A soft robot finger is moved by two servos through tendons; this part holds them together. Datum: the finger's axis, x outward, z = 0 at the tool flange, finger toward −z.
- A hub's flat face at x = −19, from z = −12 to −34, has an M4 insert at z = −21 and two 3 mm dowels at y = ±6, z = −27.5.
- A cradle, 32.6 mm wide and reaching from x = −16.5 to 16.3, carries the finger. It slides in from below to z = −81 and takes two 2 × 8 thread-forming screws at the back, y = ±4, z = −78.
- Servos are 34 × 20 mm, with a 16 mm horn 3 mm high and two 2 × 25 screws that reach 5 mm past the case. Faces lie 22 mm from the axis, spools at z = −33 and −62. Each spool's 7 mm end reaches 18.8 mm past the axis.
- A camera looks past the −y side.
- Tendon pull 70 N; 0.6 kg at the fingertip, z = −191. 50 a year.

The cradle is square, so the housing is a square sleeve, 38 mm outside with 2.5 mm walls. That leaves 0.2 mm beside and in front of the cradle, whose back is screwed against the wall.

One servo sits on the front, with its spool at z = −62. The other sits on the +y side at z = −33, away from the camera. Each has a pad that brings the wall to 5.5 mm, so the screws get 5 mm of thread. A 16.6 mm hole clears the horn. In the opposite wall a 7.4 mm hole bears the spool's end, so that 70 N does not hang on the servo's shaft alone.

The back wall is doubled to 5 mm where it meets the hub. With 0.6 kg at the fingertip the M4 screw sees about 6 N × 170 mm = 1 N m, and the two dowels keep the finger from turning.

Slots in the back let the lower tendons be threaded. PETG is printed upright and solid, without tooling. Dowel holes and screw pilots are finished in a jig.

The part in CadQuery (millimetres):

```python
"""Left finger housing."""

import cadquery as cq

M2_CLEAR = 2.4
PILOT_20 = 1.6
DOWEL_HOLE = 3.1
BRACKET_T = 4
PALM_T = 8
HUB_DEPTH = 22
MODULE_SCREW_Z = -21
MODULE_DOWEL_PITCH, MODULE_DOWEL_Z = 12, -27.5  # a module's two dowels keep two diameters from the hub's edges and from its insert
BACK_PAD_T, THREADING_SLOT, THREADING_Y = 2.5, (5, 18), 8.5
MODULE_W, MODULE_WALL, MODULE_TOP, MODULE_BOTTOM, SIDE_TOP, FRONT_TOP, NOTCH = 38, 2.5, -BRACKET_T - PALM_T, -81, -19, -35, (20, -51)
PAD_T, SIDE_SPOOL_Z, FRONT_SPOOL_Z, HORN_ROOM_D, SLOT_SIZE, SLOT_X, SLOT_Z = 3, -33, -62, 16.6, (4, 18), 10.5, -66
TIE_SLOT, FRONT_TIE_Z, SIDE_TIE_Z = (7, 2), -77, -51
CRADLE_FLOOR = 6
CRADLE_SCREW_Y = 4
SPOOL_D = 7
SPOOL_PLAY = 0.4
SERVO_SIZE = (34, 20, 23)
SERVO_AXIS = 9.5
SERVO_HOLES = [(7.5, 8), (-22.5, -8)]
CRADLE_SCREWS = [(side * CRADLE_SCREW_Y, MODULE_BOTTOM + CRADLE_FLOOR / 2) for side in (1, -1)]


def discs(plane, points, diameter, depth):
    return cq.Workplane(plane).pushPoints(points).circle(diameter / 2).extrude(depth)


def slab(x, y, z):
    return cq.Workplane("XY", origin=(x[0], y[0], z[0])).box(x[1] - x[0], y[1] - y[0], z[1] - z[0], centered=False)


HALF = MODULE_W / 2
FRONT_SERVO = cq.Plane((HALF + PAD_T, 0, FRONT_SPOOL_Z), (0, 1, 0), (-1, 0, 0))  # z along the spool, toward the finger's axis
SIDE_SERVO = cq.Plane((0, HALF + PAD_T, SIDE_SPOOL_Z), (-1, 0, 0), (0, -1, 0))
MODULE_DOWELS_AT = [(side * MODULE_DOWEL_PITCH / 2, MODULE_DOWEL_Z) for side in (1, -1)]

inner, pad, length, width = HALF - MODULE_WALL, PAD_T + MODULE_WALL, SERVO_SIZE[0], SERVO_SIZE[1]

housing = (
    cq.Workplane("XZ")
    .polyline([
        (-HALF, MODULE_BOTTOM), (HALF, MODULE_BOTTOM), (HALF, SIDE_TOP),
        (-inner + 7, SIDE_TOP), (BACK_PAD_T - inner, MODULE_TOP), (-HALF, MODULE_TOP),
    ])
    .close()
    .extrude(HALF, both=True)
)
servo_pad = (
    cq.Sketch()
    .push([(SERVO_AXIS - length / 2, 0)])
    .rect(length + 3, width + 2)
    .reset()
    .vertices()
    .fillet(2)
)
for place in (FRONT_SERVO, SIDE_SERVO):
    housing = housing.union(cq.Workplane(place).placeSketch(servo_pad).extrude(pad))
housing = (
    housing
    .union(slab((inner, HALF + PAD_T), (-inner, inner), (MODULE_BOTTOM, FRONT_SPOOL_Z)))
    .cut(slab((-inner, inner), (-inner, inner), (-300, 300)))
    .cut(slab((0, 30), (-inner, inner), (FRONT_TOP, 0)))
    .cut(slab((0, 30), (-NOTCH[0] / 2, NOTCH[0] / 2), (NOTCH[1], 0)))
)

# the back wall is doubled where it bears on the palm's hub
foot = MODULE_TOP - HUB_DEPTH
housing = housing.union(
    cq.Workplane("XZ")
    .polyline([
        (-inner, foot - BACK_PAD_T), (BACK_PAD_T - inner, foot),
        (BACK_PAD_T - inner, MODULE_TOP), (-inner, MODULE_TOP),
    ])
    .close()
    .extrude(inner, both=True)
)

for place in (FRONT_SERVO, SIDE_SERVO):
    housing = (
        housing
        .cut(discs(place, [(0, 0)], HORN_ROOM_D, pad))
        .cut(discs(place, [(0, 0)], SPOOL_D + SPOOL_PLAY, MODULE_W + PAD_T))
        .cut(discs(place, SERVO_HOLES, PILOT_20, pad))
    )

housing = (
    housing
    .cut(cq.Workplane("XZ").pushPoints([(-SLOT_X, SLOT_Z), (SLOT_X, SLOT_Z)]).rect(*SLOT_SIZE).extrude(HALF, both=True))
    .cut(cq.Workplane("XZ").pushPoints([(0, SIDE_TIE_Z)]).rect(*TIE_SLOT).extrude(HALF, both=True))
    .cut(cq.Workplane("YZ", origin=(inner, 0, 0)).pushPoints([(0, FRONT_TIE_Z)]).rect(*TIE_SLOT).extrude(pad))
)

back = cq.Plane.named("YZ", origin=(-HALF, 0, 0))
# for threading the lower spool's tendons
threading = (
    cq.Workplane(back)
    .pushPoints([(-THREADING_Y, FRONT_SPOOL_Z), (THREADING_Y, FRONT_SPOOL_Z)])
    .rect(*THREADING_SLOT)
    .extrude(MODULE_WALL)
)
housing = (
    housing
    .cut(threading)
    .cut(discs(back, [(0, MODULE_SCREW_Z)], 4.5, MODULE_WALL + BACK_PAD_T))
    .cut(discs(back, MODULE_DOWELS_AT, DOWEL_HOLE, MODULE_WALL + BACK_PAD_T))  # reamed
    .cut(discs(back, CRADLE_SCREWS, M2_CLEAR, MODULE_WALL))
)

result = housing
```
